A spindle motor gives 3.5 Nm at 30,000 rpm from a four-pole, three-phase winding fed at 1,000 Hz, and up to 1,200 Hz at top speed; this part is the fixed iron core that carries the winding, which is wound by hand. Inside it turns a rotor 56 mm across and 90 mm long, with an air gap of 0.3 mm, and outside it is held by a water-cooled aluminium jacket with an 88 mm bore, whose 85 mm shoulder stops the core level with the rotor's front end. The jacket has to take away the heat and hold the 3.5 Nm reaction while everything warms up, and the yearly number of 300 doesn't pay for a press tool.

At 1,200 Hz, thick sheet would overheat from eddy currents, so the core is built from NO20, which is 0.2 mm thick. The sheets are laser cut, since no press tool is available, then bonded into a 90 mm stack to match the rotor and ground inside and out.

The bore is 56.6 mm, which sets the 0.3 mm gap. Twenty-four slots give each of three phases two slots per pole. The teeth are about 3.4 mm wide along the slots, so the flux meets no narrow spot. Each slot is 9 mm deep and opens to the bore through a 2 mm gap, where the wires are fed in. At least 5.6 mm of iron remains behind the slots to carry the flux between poles.

The outside is 88.1 mm, a 0.1 mm shrink fit. Aluminium outgrows steel by 88 x 11.6e-6 = 0.001 mm per kelvin, so the grip lasts for nearly 100 K of common warming.

CAD program (build123d, mm):

```python
"""Stator stack."""

from math import radians, tan
from build123d import *

STATOR_SHRINK = 0.1
STACK_L = 90
STATOR_D = 88
ROTOR_D = 56
AIR_GAP = 0.3
SLOTS = 24
SLOT_FROM = 29.3
SLOT_TO = 38.3
TOOTH = 3.4


def stator_slots():
    """Slots between teeth of even width."""
    side = [(r, r * tan(radians(180 / SLOTS)) - TOOTH / 2) for r in (SLOT_FROM, SLOT_TO)]
    with BuildSketch() as slots, PolarLocations(0, SLOTS):
        Polygon(*[(r, -w) for r, w in side], *side[::-1], align=None)
    return slots.sketch


STATOR_OUT, STATOR_BORE = STATOR_D + STATOR_SHRINK, ROTOR_D + 2 * AIR_GAP
stock = 0

with BuildPart() as stack:
    with BuildSketch():
        Circle(STATOR_OUT / 2 + stock)
        Circle(STATOR_BORE / 2 - stock, mode=Mode.SUBTRACT)
        add(stator_slots(), mode=Mode.SUBTRACT)
        with PolarLocations(STATOR_BORE / 2, SLOTS):
            Rectangle(3, 2, mode=Mode.SUBTRACT)
    extrude(amount=STACK_L)

result = stack.part
```
